Twelve open totes go on each picking cart, 60,000 a year. One holds at least 25 litres and 20 kg, is lifted out by hand, and nests when empty without jamming.

It stands on 4 mm steel wires, 20 mm apart, that slope 16.5° toward the picker, and slides against a stop wall of the same wires leaning 10.5° outward from square. Measure from the inside corner of deck and wall, along and square to the deck. An 8 mm bar crosses in front, its centre 14.8 mm forward and 120 mm up. The tote must clear it at rest and be lifted over it; the next deck's underside is 404 mm up. At the back a 6.35 mm rod lies across the top of the wires, its centre 426.5 mm back and 2.9 mm up; the tote must stand in front of it.

Three stand abreast at 400 mm centres, between corner collars 1,151 mm apart, with 40 mm for fingers between them. Indoor use, some knocks.

Lifting over the bar takes 124 mm, so height is limited to 280 mm; 245 leaves 35 mm spare. The outer totes allow 351 mm of width; 345 leaves 55 mm between rims. At 490 mm long it holds about 30 litres, and its 421 mm floor leaves 3 mm before the rear rod.

It is injection-moulded in polypropylene, which takes knocks, with an even 2.4 mm wall. All walls taper 4.5°, for the mould and for nesting. At that taper the front wall passes the bar with 0.6 mm to spare; at 5° it would touch.

A turned-over rim, 15 mm wide and 14 mm deep, stiffens the mouth and gives fingers a hold, with small gussets under it at the ends. Six shallow panels are sunk into the walls.

Nested walls would wedge at a spacing of 2.4 / sin 4.5° = 31 mm. Ribs under the rim land on the tote below at about 40 mm, before that happens. The ribs are 1.7 mm thick, thinner than the wall, to limit sink marks.

CAD program (CadQuery, mm):

```python
"""Tote, upright, with its length along x and its front at -x.

The origin is the middle of the floor's underside, 210 mm back along the deck from the brief's inside corner.
"""

from math import radians, tan
import cadquery as cq

TOTE_L = 490
TOTE_W = 345
TOTE_H = 245
TOTE_DRAFT = 4.5
TOTE_WALL = 2.4
TOTE_CORNER, TOTE_FOOT_R = 22, 8
RIM_W, RIM_H, RIM_R, RIM_DRAFT = 15, 14, 5, 3
PANEL_W, PANEL_AT, PANEL_DROP, PANEL_DEEP, PANEL_FLARE = 116, 88, 38, 4, 3
PANEL_BEVEL = 52  # degrees off square to the wall
NEST_AT, NEST_H, NEST_T, RIB_DRAFT = 185, 38, 1.7, 0.6
GUSSET_AT, GUSSET_H = 120, 18


def facing_down(z):
    return cq.Workplane(cq.Plane(origin=(0, 0, z), xDir=(1, 0, 0), normal=(0, 0, -1)))


def tote_body(inset):
    """The tapered box with its six sunk panels, set in from the tote's outside."""
    length, width = (side - 2 * (RIM_W + inset) for side in (TOTE_L, TOTE_W))
    grow = inset * tan(radians(45 - PANEL_BEVEL / 2))  # keeps the wall even over the bevels
    head = PANEL_W + 2 * grow
    foot = head + 2 * TOTE_H * tan(radians(PANEL_FLARE))
    body = (
        facing_down(TOTE_H)
        .rect(length, width)
        .extrude(TOTE_H - inset, taper=TOTE_DRAFT)
        .edges(">>Z[1]")
        .fillet(TOTE_CORNER - inset)
    )
    for turn in (0, 90, 180, 270):
        across, places = (length, [0]) if turn % 180 else (width, [-PANEL_AT, PANEL_AT])
        for x in places:
            panel = (
                cq.Workplane("XY")
                .transformed(rotate=(90 - TOTE_DRAFT, 0, 0), offset=(0, across / 2, TOTE_H))
                .center(x, grow - PANEL_DROP)
                .polyline([(-foot / 2, -TOTE_H), (foot / 2, -TOTE_H), (head / 2, 0), (-head / 2, 0)])
                .close()
                .extrude(PANEL_DEEP, taper=PANEL_BEVEL)
            )
            body = body.cut(panel.rotate((0, 0, 0), (0, 0, 1), turn))
    return body.faces("<Z").edges().fillet(TOTE_FOOT_R - inset)


def tote_rim(inset):
    """The rolled-over rim as a solid slab, set in from its outside."""
    outline = (
        cq.Sketch()
        .rect(TOTE_L - 2 * inset, TOTE_W - 2 * inset)
        .vertices()
        .fillet(TOTE_CORNER + RIM_W - inset)
    )
    return (
        cq.Workplane("XY", origin=(0, 0, TOTE_H - RIM_H))
        .placeSketch(outline)
        .extrude(RIM_H - inset, taper=RIM_DRAFT)
        .faces(">Z")
        .edges()
        .fillet(RIM_R - inset)
    )


tote = tote_rim(0).cut(tote_rim(TOTE_WALL)).union(tote_body(0))
under_rim = tote.faces("|Z").faces(">Z[-2]").val()
tote = tote.newObject(under_rim.innerWires()[0].Edges()).fillet(TOTE_WALL / 2)

# ribs that keep nested totes from jamming
ribs = (
    facing_down(TOTE_H - TOTE_WALL)
    .pushPoints([(-NEST_AT, 0), (NEST_AT, 0)])
    .rect(NEST_T, TOTE_W - 2 * TOTE_WALL)
    .extrude(NEST_H, taper=RIB_DRAFT)
)
# gussets under the end grips
gussets = (
    facing_down(TOTE_H - TOTE_WALL)
    .pushPoints([(0, -GUSSET_AT), (0, GUSSET_AT)])
    .rect(TOTE_L - 2 * TOTE_WALL, NEST_T)
    .extrude(GUSSET_H, taper=RIB_DRAFT)
)
tote = tote.union(ribs).union(gussets).cut(tote_body(TOTE_WALL))

mouth = tote.faces(">Z").val().innerWires()[0]
result = tote.newObject(mouth.Edges()).fillet(RIM_R - 1)
```
